This cover keeps fingers and clothing out of an exercise bike's chain. The datum is the crank axle, with x forward along the chain case, y up and depth outward from the bike's middle. The chain wheel has a radius of 106 mm, or 110 with the chain, its outer face at depth 46. The sprocket, radius 34, or 37 with the chain, is at x 477, y −9, where the axle's end reaches depth 95. The crank arm sweeps a radius of 187 with its inner face at depth 82. Fixing points are at (−4, 122) and (40, −119), depth 55, and on the fork leg at (596, 46) and (626, −26), depth 78. The fork leg is a tube of teardrop section, 132 x 50 mm, at depths 27 to 77. Its tail, radius 12, points to the rear and crosses y 0 at x 548; upward the leg leans back 23° from the y axis. An inner cover closes the case at depth 34. The cover must come off over the crank arm, 46 mm wide, with the pedal removed. No opening may exceed 10 mm. Sweat and kicks reach it. 3,000 a year.

The crank wants the cover shallow at the rear, and the axle's end wants it deep at the front. So the face lies at depth 70 round the cranks, 12 mm inside the arm, and ramps up to 102 ahead of them, with a shallow blister over the axle nut. At the tip of the arm's sweep 10 mm remain.

The outline wraps two circles, radius 139 at the cranks and 58 at the front. A double curve like this, 3,000 times a year, is a job for injection moulding. I use ABS with 3 mm walls and 1.5° of draft on the rim.

Round the cranks the opening must pass the arm yet hide the chain. Its edge turns inward as a lip of radius 85 that ends 5 mm from the chain wheel. A notch follows the fork leg's tail with a gap of 2.5 mm. The four screws sit at the bottom of hollow columns, out of the way of feet.

The part in FreeCAD (millimetres):

```python
"""Outer guard. x and y start at the crank axle, and z = 0 lies at depth 34."""

import math
import FreeCAD as App
import Part
from FreeCAD import Vector


def sin(a): return math.sin(math.radians(a))


def cos(a): return math.cos(math.radians(a))


CRANK_Z = 345
LEAN = 18
WALL = 3
TUBE = (132, 50, 12, 40)
HEAD_P = 637
FORK_Y = 52
CENTRES = 477.09
AXLE_DROP = 49
GUARD_IN, GUARD_TILT, GUARD_L, GUARD_R, GUARD_DEPTH, GUARD_RAMP, GUARD_EDGE = 34, 4.8, 587, (139, 58), (36, 68), (175, 410), 24
GUARD_HOLE, GUARD_LIP, GUARD_NOTCH, GUARD_FLOOR, GUARD_POSTS = 90, (85, 17), 44, 21, [(-4, 122), (40, -119)]
GUARD_SCREW_P = 567
GUARD_SCREW_HS = (-188, -267)
BLISTER = ((444, 25), (516, 15))
GUARD_GAP, NOTCH_SLOPE = 2.5, (10, 36)  # round the fork leg, too narrow for a finger
AXLE_X = math.sqrt(CENTRES ** 2 - AXLE_DROP ** 2)
AXLE_H = -AXLE_X * sin(LEAN) - AXLE_DROP * cos(LEAN)
SIDE = App.Placement(Vector(0, 0, 0), App.Rotation(Vector(1, 0, 0), 90))
LEANING = App.Placement(Vector(0, 0, CRANK_Z), App.Rotation(Vector(0, 1, 0), -LEAN))
FORK = LEANING * App.Placement(Vector(HEAD_P, 0, 0), App.Rotation())
GUARD = App.Placement(Vector(0, -GUARD_IN, CRANK_Z), App.Rotation(Vector(0, 1, 0), GUARD_TILT)) * SIDE


def polygon(points):
    """A flat face from its corners."""
    return Part.Face(Part.makePolygon(points + points[:1]))


def turned(*points):
    """A body of revolution about z from (radius, z)."""
    return polygon([Vector(r, 0, z) for r, z in points]).revolve(Vector(0, 0, 0), Vector(0, 0, 1), 360)


def egg(rear, front, low, high, taper):
    """A tapered prism round two circles on the x axis, each given as (x, radius)."""
    (x0, r0), (x1, r1) = rear, front
    a = math.degrees(math.asin((r0 - r1) / (x1 - x0)))

    def outline(z, inset):
        q0, q1 = r0 - inset, r1 - inset
        p1 = Vector(x0 + q0 * sin(a), q0 * cos(a), z)
        p2 = Vector(x0 + q0 * sin(a), -q0 * cos(a), z)
        p3 = Vector(x1 + q1 * sin(a), -q1 * cos(a), z)
        p4 = Vector(x1 + q1 * sin(a), q1 * cos(a), z)
        return Part.Wire([
            Part.Arc(p1, Vector(x0 - q0, 0, z), p2).toShape(),
            Part.LineSegment(p2, p3).toShape(),
            Part.Arc(p3, Vector(x1 + q1, 0, z), p4).toShape(),
            Part.LineSegment(p4, p1).toShape(),
        ])

    top_inset = (high - low) * math.tan(math.radians(taper))
    return Part.makeLoft([outline(low, 0), outline(high, top_inset)], True, True)


def guard_body(inset):
    low, high = [z - inset for z in GUARD_DEPTH]
    profile = [(-200, -10), (700, -10), (700, high), (GUARD_RAMP[1], high), (GUARD_RAMP[0], low), (-200, low)]
    plan = polygon([Vector(x, -200, z) for x, z in profile]).extrude(Vector(0, 400, 0))
    bends = [e for e in plan.Edges if e.BoundBox.YLength > 1 and 0 < e.CenterOfMass.x < GUARD_L]
    plan = plan.makeFillet(400, bends)
    blister = egg(*[(x, r + 2 - inset) for x, r in BLISTER], high - 2, high + 5, 35)  # over the axle nut
    body = egg((0, GUARD_R[0] - inset), (GUARD_L, GUARD_R[1] - inset), -inset, 80, 1.5).common(plan)
    rim = [e for e in body.Edges if e.BoundBox.ZMin > low - 1 and e.BoundBox.XLength > 1]
    return body.makeFillet(GUARD_EDGE - inset, rim).fuse(blister)


def in_guard(place):
    return (GUARD.inverse() * place).Base


GUARD_SCREWS = [in_guard(LEANING * App.Placement(Vector(GUARD_SCREW_P, 0, h), App.Rotation())) for h in GUARD_SCREW_HS]
GUARD_BOSSES = [Vector(x, y, GUARD_FLOOR) for x, y in GUARD_POSTS] + [Vector(p.x, p.y, GUARD_NOTCH) for p in GUARD_SCREWS]


def guard_notch():
    """Room for the fork leg, close round its tail."""
    x, y, top = -TUBE[0] - GUARD_GAP, -FORK_Y - NOTCH_SLOPE[0], -GUARD_IN - GUARD_NOTCH
    points = [(x - 1.5, 5 - GUARD_IN), (x, y), (NOTCH_SLOPE[1] - TUBE[0], top), (110, top), (110, 5 - GUARD_IN)]
    notch = polygon([Vector(px, py, AXLE_H - 200) for px, py in points]).extrude(Vector(0, 0, 400))
    notch.Placement = GUARD.inverse() * FORK
    return notch


def guard_lip(wall):
    r, z = GUARD_LIP
    return turned((0, z), (r + wall, z), (GUARD_HOLE + wall, GUARD_DEPTH[0] - 1.5), (0, GUARD_DEPTH[0] - 1.5))


room = guard_body(WALL)
for boss in GUARD_BOSSES:
    room = room.cut(turned((0, 0), (7.7, 0), (8.5, 45), (0, 45)).translated(boss))
top, (r, z) = GUARD_DEPTH[0], GUARD_LIP  # the lip ends 5 from the chain wheel, and keeps fingers from the chain

result = (
    guard_body(0)
    .cut(room.cut(guard_lip(2.5)))
    .cut(guard_notch())
    .cut(turned((0, z), (r, z), (GUARD_HOLE, top - 1.5), (GUARD_HOLE + 3, top + 0.5), (0, top + 0.5)))
)
for boss in GUARD_BOSSES:
    result = result.cut(turned((0, -1), (3.1, -1), (3.1, WALL), (5.4, WALL), (6, 35), (0, 35)).translated(boss))
result = result.removeSplitter()
Part.show(result)
```
